- Job: turn the straight travel of a nut into the swing of a drone's landing leg.
- An M4 bolt, the datum, clamps it between two brass bushes, which turn in side plates 14.4 mm apart.
- The nut is 8 mm wide and 8 mm across, with a 5 mm pin on each side. It runs level along an M4 lead screw, 11 mm above the pivot, from 8.75 mm outward to 8.75 mm inward.
- With the nut fully outward, the leg points down and 13° outward. With it fully inward, the leg is level.
- The leg's collar has a groove 14.1 mm wide and 2 mm deep. Its floor lies 19 mm from the pivot, with a central hole for an M5 screw that reaches 8 mm past the floor.
- Landing: 11.6 N m about the pivot, or 820 N on the pins, with the leg down.
- Outdoors; 50 a year.

The nut's end positions lie 38.5° either side of vertical, so the lever swings 77°, as the leg does. With the leg 13° off vertical, lever and foot meet at a bend of 51.5°.

The body is 14 mm thick, with 0.2 mm to each side plate. An 8.4 mm gap splits the lever round the nut and leaves two tines of 2.8 mm. The pins' distance from the pivot changes from 11 to 14 mm, so they run in open slots 5.1 mm wide.

Each tine takes 410 N on a prong 5.45 mm deep, 6.1 mm above the slot's root: 410 x 6.1 / 13.9 mm³ = 180 MPa. In 6061 that leaves a factor of 1.5 on yield; 7075-T6 leaves 2.8, so I choose it.

The foot fits the collar's groove, which keeps the leg from twisting round its M5 screw. Profile, pin slots and pivot are milled from one side, the 8.4 mm gap is milled from the lever's end, and the foot is tapped in a jig.

The part in FreeCAD (millimetres):

```python
"""Trunnion, drawn at mid-swing with the pivot at the origin: the lever stands along +Z, the foot points down and outward (+X)."""

import math
import FreeCAD as App
import Part
from FreeCAD import Vector


def sin(angle):
    return math.sin(math.radians(angle))


def cos(angle):
    return math.cos(math.radians(angle))


PY = Vector(0, 1, 0)
PITCH = {1.6: 0.35, 2: 0.4, 2.5: 0.45, 3: 0.5, 4: 0.7, 5: 0.8, 6: 1, 8: 1.25}
LEG_SPLAY = 13
LEG_SWING = 77
TRUNNION_FOOT = 19
SCREW_Z = 11
PIN_SLOT = 5.1
TRUNNION_W, TRUNNION_NECK, LEVER_W, LEVER_L, LEVER_GAP, LEVER_ROOT = 14, 16, 16, 17.5, 8.4, 4.5
LEVER_ANGLE = LEG_SPLAY + LEG_SWING / 2
BUSH_BORE = 4.1


def outline(points, y):
    """A closed outline through (u, v) or (u, v, corner radius)."""
    corners = [Vector(p[0], y, p[1]) for p in points]
    bends = []
    for i, p in enumerate(points):
        corner = corners[i]
        radius = p[2] if len(p) > 2 else 0
        back = (corners[i - 1] - corner).normalize()
        ahead = (corners[(i + 1) % len(corners)] - corner).normalize()
        half = back.getAngle(ahead) / 2
        setback = radius / math.tan(half)
        middle = corner + (back + ahead).normalize() * (radius / math.sin(half) - radius)
        bends.append((corner + back * setback, middle, corner + ahead * setback, radius))

    edges = []
    for i, (start, middle, end, radius) in enumerate(bends):
        edges.append(Part.makeLine(bends[i - 1][2], start))
        if radius:
            edges.append(Part.Arc(start, middle, end).toShape())
    return Part.Face(Part.Wire(edges))


def drill(shape, at, along, d, depth, kind="clear"):
    shape = shape.cut(Part.makeCylinder(d / 2, depth, at, along))
    if kind == "blind":
        shape = shape.cut(Part.makeCylinder((d - PITCH[d]) / 2, depth + 3 * PITCH[d], at, along))
    return shape


def turned_y(x, z, angle):
    """A point of the XZ plane turned from +X toward +Z."""
    return (x * cos(angle) - z * sin(angle), x * sin(angle) + z * cos(angle))


LEVER_BEND = (TRUNNION_NECK / 2 - LEVER_W / 2 * cos(LEVER_ANGLE)) / sin(LEVER_ANGLE)
TRUNNION_OUTLINE = [
    (-LEVER_W / 2, LEVER_L, 3), (-LEVER_W / 2, -LEVER_BEND, 8), turned_y(-TRUNNION_NECK / 2, -TRUNNION_FOOT, LEVER_ANGLE),
    turned_y(TRUNNION_NECK / 2, -TRUNNION_FOOT, LEVER_ANGLE), (LEVER_W / 2, LEVER_BEND, 5), (LEVER_W / 2, LEVER_L, 3),
]
TRUNNION_PIVOT = (Vector(0, -TRUNNION_W / 2, 0), PY, BUSH_BORE, TRUNNION_W)
TRUNNION_FOOT_HOLE = (
    Vector(TRUNNION_FOOT * sin(LEVER_ANGLE), 0, -TRUNNION_FOOT * cos(LEVER_ANGLE)),
    Vector(-sin(LEVER_ANGLE), 0, cos(LEVER_ANGLE)), 5, 10, "blind",
)

trunnion = outline(TRUNNION_OUTLINE, -TRUNNION_W / 2).extrude(PY * TRUNNION_W)
trunnion = trunnion.cut(Part.makeBox(2 * LEVER_L, LEVER_GAP, LEVER_L - LEVER_ROOT, Vector(-LEVER_L, -LEVER_GAP / 2, LEVER_ROOT)))

r = PIN_SLOT / 2
slot_z = SCREW_Z - 0.5
slot_top = LEVER_L + PIN_SLOT
left = Vector(-r, -TRUNNION_W, slot_z)
right = Vector(r, -TRUNNION_W, slot_z)
slot = Part.Wire([
    Part.Arc(left, Vector(0, -TRUNNION_W, slot_z - r), right).toShape(),
    Part.makeLine(right, Vector(r, -TRUNNION_W, slot_top)),
    Part.makeLine(Vector(r, -TRUNNION_W, slot_top), Vector(-r, -TRUNNION_W, slot_top)),
    Part.makeLine(Vector(-r, -TRUNNION_W, slot_top), left),
])
trunnion = trunnion.cut(Part.Face(slot).extrude(PY * (2 * TRUNNION_W)))

trunnion = drill(trunnion, *TRUNNION_PIVOT)
trunnion = drill(trunnion, *TRUNNION_FOOT_HOLE)

result = trunnion
Part.show(result)
```
